- The surface of a pedestal table for six, used for meals, desk work and standing work.
- Size: at least 1250 x 800 mm, at most 1600 x 1000 mm.
- Datum: centre of its underside, x along the table and y across.
- Steel frame: flat against the underside, reaching y = ±350 mm, and x = ±383 mm at y = ±330 mm and ±420 mm in the middle.
- M6 screws come up 10 mm past the underside at (±360, ±330) and (±300, ±150) mm. They must stand repeated removal.
- An upright crank shaft ends 4.5 mm below the underside at (370, 0). A push-in plastic button there, with an 8 mm ribbed stem 9 mm long, limits its lift.
- Load: 350 N, 50 mm inside a corner.
- Dry rooms, wiped clean. 300 a year.

A flat, even surface to be lacquered suits MDF. It is routed from sheet, so size and edge shape need no tooling. I make it 1400 x 900 x 22 mm.

The corner load acts 267 mm beyond the frame's end on that long side. If only 300 mm of width carried it, the stress would be 350 x 267/(300 x 22²/6) = 3.9 MPa, low for MDF.

The full thickness is needed over the frame but not at the rim. The underside therefore slopes up by 10 mm over the outer 60 mm, which leaves a 12 mm edge and takes off about 1 kg. The upper edge is rounded to 2 mm so the lacquer holds on it.

Eight blind holes, 8.2 mm across and 17 mm deep, take threaded steel inserts, since screws straight into MDF would wear their holes. A ninth holds the button. All leave 5 mm of wood above them.

CAD program (CadQuery, mm):

```python
"""Top."""

import cadquery as cq

TOP_L, TOP_W, TOP_T, TOP_CORNER, TOP_EDGE = 1400, 900, 22, 3, 2
BEVEL_W, BEVEL_H = 60, 10
INSERT_HOLE = 8.2
INSERT_DEPTH = 17
RAIL_Y = 330
RAIL_SCREW_X = 360
CROSS_X = 300
CROSS_SCREW_Y = 150
CRANK_X = 370
TOP_SCREWS = [(i * x, j * y) for x, y in ((RAIL_SCREW_X, RAIL_Y), (CROSS_X, CROSS_SCREW_Y)) for i in (-1, 1) for j in (-1, 1)]

outline = (
    cq.Workplane("XY")
    .box(TOP_L, TOP_W, TOP_T, centered=(True, True, False))
    .edges("|Z")
    .fillet(TOP_CORNER)
)

# for the inserts and the thrust button
inserts = (
    cq.Workplane("XY")
    .pushPoints(TOP_SCREWS + [(CRANK_X, 0)])
    .circle(INSERT_HOLE / 2)
    .extrude(INSERT_DEPTH)
)

top = (
    cq.Workplane("XY")
    .rect(TOP_L - 2 * BEVEL_W, TOP_W - 2 * BEVEL_W)
    .workplane(offset=BEVEL_H)
    .rect(TOP_L, TOP_W)
    .loft()
    .faces(">Z")
    .workplane()
    .rect(TOP_L, TOP_W)
    .extrude(TOP_T - BEVEL_H)
    .intersect(outline)
    .faces(">Z")
    .edges()
    .fillet(TOP_EDGE)
    .cut(inserts)
)

result = top
```
